The robot's top deck has to come off for service, and its 1.5 mm sheet needs something solid to screw into at six places along the hull's walls. Design that piece: one shape for all six, sixty a year.

Measure from the wall's inner face and from the deck's underside. The wall is 5 mm thick and has two 4.5 mm holes for M4 x 12 screws, side by side 14 mm apart, 7.5 mm below the deck. The deck's M5 x 12 screw comes down midway between them, 16 mm from the wall.

If two people lift the loaded robot by its deck, one screw may pull upward with 162 N. The deck is opened often, so the thread must last. Inside the hull it is dry, with some dust.

A plain rectangular block does the job, and 15 mm plate of 6061-T6 already has one of its three dimensions. Sawing it to 24 x 22 mm gives the others, and the rest is drilling and tapping in a jig.

The 22 mm runs away from the wall and leaves 6 mm of metal beyond the deck screw's axis. The 15 mm runs down from the deck, which puts the wall screws at mid-height. The M5 thread goes right through, so the deck screw engages 10.5 mm, twice its diameter, and stands up to repeated opening.

Lifting gives 162 N × 16 mm = 2.6 N m at the wall. The two M4 screws hold it over the 7.5 mm to the block's upper edge, with about 173 N each. Their threads are 9 mm deep, and the core holes end 12 mm in, short of the M5 hole.

CAD program (OpenSCAD, mm):

```openscad
// Corner block. The wall's inner face is z = 0, and the block runs from it toward -z.
// y points up: the deck's underside is y = 7.5, and the wall screws lie at y = 0.

$fn = 96;
eps = 0.01;

PITCH = 0.7;  // metric thread, M4

// corner block
BLOCK_L = 24;
BLOCK_W = 22;
BLOCK_H = 15;
BLOCK_HOLES = 14;
BLOCK_REACH = 16;

// Blind tapped hole: the thread, and three pitches of core hole with the drill's point below it.
module tapped(d, depth) {
    core = (d - PITCH) / 2;
    deep = depth + 3 * PITCH;
    rotate_extrude()
        polygon([
            [0, eps], [d / 2, eps], [d / 2, -depth], [core, -depth],
            [core, -deep], [0, -deep - 0.6 * core]
        ]);
}

difference() {
    translate([-BLOCK_L / 2, -BLOCK_H / 2, -BLOCK_W])
        cube([BLOCK_L, BLOCK_H, BLOCK_W]);

    for (x = [-1, 1] * BLOCK_HOLES / 2)
        translate([x, 0, 0])
            tapped(4, 9);

    translate([0, 0, -BLOCK_REACH])
        rotate([90, 0, 0])
            cylinder(d = 5, h = BLOCK_H + 2 * eps, center = true);
}
```
